A small gear motor tilts a snow chute's deflector by winding a steel cable. Design what the cable winds on. Heights are from the top of the steel deck that the motor hangs under.
- Motor shaft: 8 mm, upright, ending 11 mm above the deck, with a flat 3 mm from its axis.
- Cable: 1.5 mm thick. It leaves level, 21 mm above the deck, with its middle line 10 mm from the axis.
- Pull: up to 180 N. Working range: 1.15 turns.
- The cable's end must be held safely and be replaceable.
- A cover lies 28 mm above the deck, and a neighbour's wall 19 mm from the axis.
- Damp, salt, -25 °C.
- Needed: 2,000 a year.

The cable pulls 180 N at a radius of 10 mm, so the drum passes 1.8 N m to a shaft only 8 mm thick. A set screw on the shaft's flat does this in little height, and it needs a thread that lasts. That speaks against plastic; I turn the drum from 6061 aluminium bar, where an M5 screw finds about 9 mm of thread.

The drum is 26 mm across and 25 mm high. Standing 1 mm above the deck, it stays 2 mm below the cover. The groove's floor is 18.5 mm in diameter, which puts the cable's middle line at 10 mm. At 5 mm wide the groove has the width of three cables, but the cable starts from a hole in its middle, so just under two turns lie side by side. The range needs 1.15, which leaves room for about 0.8 turn that never unwinds. The flanks are 3.75 mm deep, so a slack cable stays in.

The shaft ends well below the groove. The bore there is empty, and a 2 mm cross hole leads the cable's end into it, where a crimped stop can sit.

The part in FreeCAD (millimetres):

```python
"""Cable drum. z = 0 is its foot, 1 mm above the deck; CHUTE_DECK and SHEATH_Z are heights above the ground."""

import FreeCAD as App
import Part
from FreeCAD import Vector

CHUTE_DECK = 331
DRUM_R = 10
SHEATH_Z = 352


def peg(z, d, length):
    """A round solid along +x, d across, that starts on the drum's axis at height z."""
    return Part.makeCylinder(d / 2, length, Vector(0, 0, z), Vector(1, 0, 0))


DRUM_LOW = CHUTE_DECK + 1
CABLE_DRUM = 26, 8.05, SHEATH_Z - DRUM_LOW + 5  # outside diameter, bore, height
DRUM_GROOVE = 2 * DRUM_R - 1.5, SHEATH_Z - DRUM_LOW - 2.5, SHEATH_Z - DRUM_LOW + 2.5
DRUM_SCREW_Z = 5

outside, bore, height = CABLE_DRUM
drum = Part.makeCylinder(outside / 2, height)
drum = drum.makeChamfer(0.5, [e for e in drum.Edges if isinstance(e.Curve, Part.Circle)])
drum = drum.cut(Part.makeCylinder(bore / 2, height + 2, Vector(0, 0, -1)))

d, z0, z1 = DRUM_GROOVE
groove = Part.makeCylinder(20, z1 - z0, Vector(0, 0, z0))
groove = groove.cut(Part.makeCylinder(d / 2, z1 - z0, Vector(0, 0, z0)))
drum = drum.cut(groove)
drum = drum.cut(peg(DRUM_SCREW_Z, 5, 15))
drum = drum.cut(peg((z0 + z1) / 2, 2, 15))

result = drum
Part.show(result)
```
